The tilting steering column of a ride-on cleaner is held by a sprung pin that drops into holes in its 3 mm steel cheek. The cheek alone is thin for this. Please design a reinforcement for its inner face.

From the tilt pivot:
- Pin: 6 mm diameter, on a 45 mm radius. It reaches 5.75 mm in from the cheek's outer face.
- Four stops: 8, 22, 36 and 50° forward of straight down. The cheek has matching 6.3 mm holes.
- The cheek's front edge is 42 mm forward. Its lower edge is 60 mm down, rising to 48 mm at the front.
- Keep 15 mm round the pivot free for a nut and its socket.

A driver may pull 300 N at the wheel, 370 mm from the pivot. One per machine, 120 a year, indoors.

A pull of 300 N on 370 mm gives 111 N·m, so the pin pushes with 111,000 / 45 = 2470 N. On the cheek alone that is 2470 / (6 × 3) = 137 MPa in the hole, and repeated tugging would wear it oval. A second 3 mm sheet of S355 lets the pin bear on all of its 5.75 mm and brings this down to 72 MPa.

The plate is laser-cut, tumbled and welded to the cheek. Its four 6.3 mm holes repeat the cheek's; about 4.7 mm of steel stays between neighbours. The 0.3 mm of play is about 2.5 mm at the steering wheel. I mask the holes when it is painted, as powder would close them.

The outline stays about 4 mm inside the cheek's lower edge, which leaves a ledge for the weld, and 23 mm from the pivot, clear of the socket.

The part in FreeCAD (millimetres):

```python
"""Index plate."""

from math import cos, radians, sin
import FreeCAD as App
import Part
from FreeCAD import Vector

PANEL = 3
TILT = 23
PLUNGER_R, PLUNGER_ANGLE, TILTS = 45, 225, (-14, 0, 14, 28)


def polar(r, angle):
    return r * cos(radians(angle)), r * sin(radians(angle))


INDEX = [polar(PLUNGER_R, PLUNGER_ANGLE + TILT - a) for a in TILTS]

outline = [(-41, -20), (-41, -44), (-15, -56), (12, -56), (12, -26), (-20, -20)]
profile = Part.makePolygon([Vector(0, y, z) for y, z in outline + outline[:1]])
plate = Part.Face(profile).extrude(Vector(PANEL, 0, 0))
holes = [
    Part.makeCylinder(6.3 / 2, PANEL + 2, Vector(-1, y, z), Vector(1, 0, 0))
    for y, z in INDEX
]

result = plate.cut(holes)
Part.show(result)
```
